On a seafood cracker, each of the two steel levers needs a covering that an 85 mm wide, wet hand can squeeze with 200 N. Measured along the lever from its pivot, the teeth end at 48 mm, the bar is 10 mm round to 58 mm, tapers to 9 mm by 59.5 mm and ends at 150 mm, with grooves 3 mm wide and 8 mm in diameter at 95 and 140 mm and a knurl between them. The pivots are 21 mm apart and the levers must be able to close past parallel, so the covering must stay under 21 mm in diameter; it meets food and dishwashers, and 200,000 are needed a year.

A soft, food-safe surface that stays on through dishwashing points to thermoplastic elastomer, injection-moulded straight over the finished lever. It doesn't bond to bare steel, so it flows into the two grooves, which hold it lengthwise, and into the knurl between them, which keeps it from turning.

It runs from 55 to 152 mm, 97 mm in all, which takes the whole hand. Starting at 55 mm leaves 7 mm of plain round bar beyond the teeth for the mould to close on.

The outside is 13.4 mm in diameter. That gives an even 2.2 mm wall over the tang, with 2 mm over its end, and lets the levers close 1.5 degrees past parallel before the grips touch. At the mouth the outside curves down over 3 mm to a lip 0.6 mm thick, so there is no tall step beside the bar. The free end has a 3.5 mm radius for the palm.

The model, in CadQuery:

```python
"""Grip."""

import cadquery as cq

ARM_D = 10
TANG_D, TANG_START, TANG_TAPER, TANG_END, TANG_END_R = 9, 58, 1.5, 150, 1.5
GROOVE_D, GROOVE_WIDTH, GROOVES = 8, 3, (95, 140)  # these and a knurl between them key the grip
GRIP_D, GRIP_START, GRIP_END = 13.4, 55, 152
GRIP_MOUTH_LENGTH, GRIP_LIP, GRIP_END_R = 3, 0.6, 3.5


def make_tang():
    """The part of the arm inside the grip: pivot on Z, tang toward -Y."""
    r, tang_r = ARM_D / 2, TANG_D / 2
    tang = (
        cq.Workplane("XY")
        .moveTo(0, -TANG_END)
        .lineTo(tang_r - TANG_END_R, -TANG_END)
        .tangentArcPoint((tang_r, -TANG_END + TANG_END_R), relative=False)
        .lineTo(tang_r, -TANG_START - TANG_TAPER)
        .lineTo(r, -TANG_START)
        .lineTo(r, -GRIP_START)
        .lineTo(0, -GRIP_START)
        .close()
        .revolve(360, (0, 0, 0), (0, 1, 0))
    )
    grooves = (
        cq.Workplane("XY")
        .pushPoints([((GROOVE_D + TANG_D) / 2, -y) for y in GROOVES])
        .rect(TANG_D, GROOVE_WIDTH)
        .revolve(360, (0, 0, 0), (0, 1, 0))
    )
    return tang.cut(grooves)


def grip_body():
    """The grip's outer form, in the arm's coordinates."""
    r, lip = GRIP_D / 2, ARM_D / 2 + GRIP_LIP
    return (
        cq.Workplane("XY")
        .moveTo(0, -GRIP_END)
        .lineTo(r - GRIP_END_R, -GRIP_END)
        .tangentArcPoint((r, -GRIP_END + GRIP_END_R), relative=False)
        .lineTo(r, -GRIP_START - GRIP_MOUTH_LENGTH)
        .tangentArcPoint((lip, -GRIP_START), relative=False)
        .lineTo(0, -GRIP_START)
        .close()
        .revolve(360, (0, 0, 0), (0, 1, 0))
    )


result = grip_body().cut(make_tang())
```
